The front electronics bay of an outdoor robot needs its floor and sides: a watertight trough for about 3 kg of drives, contactors and fuses. One per robot, 60 a year.

Measure from the robot's middle (x, forward negative; y, right positive) and from the ground. The bay rests at height 315 on two rails at y ±200, which have M5 threads at x -470 and -206. Frame posts leave it x -494 to -182. Separate flat walls close both ends. The deck's underside is at 580, and a sponge edge seal closes the gap.

Wheel arches rise on both sides: their inner faces climb at 45 degrees from y ±270, height 336, to y ±316, height 382. Above them, sensors leave room to y ±340, but from height 550 up the frame's top rails leave it only to y ±331.

Cables come up through 20 mm holes at (-465, ±172), (-265, ±110) and (-468, 0). The right side carries four 22 mm panel units, at x -356 and -312, heights 447 and 487.

A watertight trough should have as few seams as possible, so floor and both sides are one strip of 1.52 mm 5052, laser-cut and bent four times. Only the two end walls need a welded seam.

The floor is 440 mm wide and lies on both rails. From its edges the sheet climbs at 45 degrees, parallel to the wheel arches, out to y ±328. That gains 108 mm of width on each side above the wheels. The sides then stand upright, 3 mm inside the frame's top rails, to height 575, which leaves 5 mm under the deck for the edge seal.

It is 304 mm long, from x -490 to -186, clear of the posts at both ends.

All holes are cut in the flat: five of 20 mm for cables and connectors, four of 5.5 mm over the rails' threads, and 5.4 mm ones for pressed-in M4 nuts under the units' feet. With those, nobody needs a spanner below the floor. All screws through the floor go in with sealant, as their holes would leak without it. Four 22.3 mm holes in the right side take the panel units.

The part in build123d (millimetres):

```python
"""Front tub."""

from build123d import *

THIN = 1.52
CLEAR = {3: 3.4, 4: 4.5, 5: 5.5, 6: 6.6, 8: 9, 10: 10.2}  # clearance holes by screw size
CLINCH_HOLE = {3: 4.2, 4: 5.4, 5: 6.4}
DAMPER_Y = 200
TUBE = 25
STATION_PITCH = 338  # four cross frames
MAIN_Z = 290
FLOOR_Z = MAIN_Z + TUBE
FLOOR_SCREW_X = 132  # from the middle of each bay
TUB_X, TUB_END_X, TUB_FLOOR_Y, TUB_WALL_Y, TUB_TOP = 186, 490, 220, 328, 575
GROMMET_D = 20
HUB_HOLE, SERVO_HOLE, MIDDLE_HOLE_X, END_HOLE_X = (465, 172), (265, 110), 215, 468  # cable holes in the bay floors
DOOR_UNITS = [(-x, z) for z in (487, 447) for x in (356, 312)]  # isolator, charging socket, brake release and reset button, behind the side door
DRIVER, DRIVERS_AT = (150, 96, 32), [(-365, -160), (-365, 160), (365, -52), (365, 52), (365, -160), (365, 160)]
CONVERTER, CONVERTER_AT = (110, 70, 36), (-385, -60)
CONTACTOR, CONTACTORS_AT = (66, 48, 60), [(-410, 55), (-320, 10), (-250, -150)]  # drives, charging, brakes
SAFETY, SAFETY_AT = (70, 60, 70), (-250, 156)
FUSE, FUSE_AT = (80, 30, 28), (-320, 70)
BRANCH_FUSE, BRANCH_FUSES_AT = (60, 24, 24), [(-410, 3), (-297, -45)]
BUS, BUSES_AT = (36, 160, 30), [(-245, 0), (245, 0)]
SIDE_VIEW = Plane(origin=(0, 0, 0), x_dir=(1, 0, 0), z_dir=(0, -1, 0))  # x across, z up
END_VIEW = Plane.YZ  # y across, z up


def section(plane, points, thickness, radius=None):
    """The cut through a folded sheet: the points lie on one face, and the metal lies to their left."""
    radius, corners = radius or thickness, [Vector(p) for p in points]
    ways = [(b - a).normalized() for a, b in zip(corners, corners[1:])]
    lefts = [Vector(-w.Y, w.X) for w in ways]
    mitres = [lefts[0], *((a + b) / (1 + a.dot(b)) for a, b in zip(lefts, lefts[1:])), lefts[-1]]
    others = [p + m * thickness for p, m in zip(corners, mitres)]
    turns_left = [a.cross(b).Z > 0 for a, b in zip(ways, ways[1:])]
    with BuildSketch(plane) as cut:
        with BuildLine():
            FilletPolyline(*corners, radius=[radius + thickness * left for left in turns_left])
            FilletPolyline(*others, radius=[radius + thickness * (not left) for left in turns_left])
            Line(corners[0], others[0])
            Line(corners[-1], others[-1])
        make_face()
    return cut.sketch


TUB_KNEE_Z = FLOOR_Z + TUB_WALL_Y - TUB_FLOOR_Y
FLOOR_SCREWS = [(STATION_PITCH * k + a * FLOOR_SCREW_X, b * DAMPER_Y) for k in (-1, 0, 1) for a in (-1, 1) for b in (-1, 1)]
HUB_HOLES, SERVO_HOLES = ([(x, b * hole[1]) for x in (-hole[0], MIDDLE_HOLE_X, hole[0]) for b in (-1, 1)] for hole in (HUB_HOLE, SERVO_HOLE))
FLOOR_HOLES = [*SERVO_HOLES, (-END_HOLE_X, 0), (END_HOLE_X, 0)]


def foot_screws(size, at=(0, 0)):
    """Each unit has two feet, at opposite corners; a driver's stand only half as far out in y."""
    return [(at[0] + a * (size[0] / 2 - 8), at[1] + a * (size[1] / 2 - 8) * (0.5 if size == DRIVER else 1)) for a in (-1, 1)]


FLOOR_UNITS = [*[(DRIVER, at) for at in DRIVERS_AT], (CONVERTER, CONVERTER_AT), *[(CONTACTOR, at) for at in CONTACTORS_AT], (FUSE, FUSE_AT), (SAFETY, SAFETY_AT),
               *[(BRANCH_FUSE, at) for at in BRANCH_FUSES_AT], *[(BUS, at) for at in BUSES_AT]]
UNIT_SCREWS = [p for size, at in FLOOR_UNITS for p in foot_screws(size, at)]
end = -1

half = [(TUB_FLOOR_Y, FLOOR_Z), (TUB_WALL_Y, TUB_KNEE_Z), (TUB_WALL_Y, TUB_TOP)]
with BuildPart() as tub:
    extrude(section(END_VIEW.offset(end * TUB_X), [*[(-y, z) for y, z in reversed(half)], *half], THIN), TUB_END_X - TUB_X, dir=(end, 0, 0))
    with BuildSketch(Plane.XY.offset(FLOOR_Z)):
        for points, diameter in ((HUB_HOLES + FLOOR_HOLES, GROMMET_D), (FLOOR_SCREWS, CLEAR[5]), (UNIT_SCREWS, CLINCH_HOLE[4])):
            with Locations(*[(x, y) for x, y in points if end * x > TUB_X]):
                Circle(diameter / 2)
    extrude(amount=THIN, mode=Mode.SUBTRACT)
    if end < 0:
        with BuildSketch(SIDE_VIEW.offset(-TUB_WALL_Y)):
            with Locations(*DOOR_UNITS):
                Circle(22.3 / 2)
        extrude(amount=THIN, mode=Mode.SUBTRACT)

result = tub.part
```
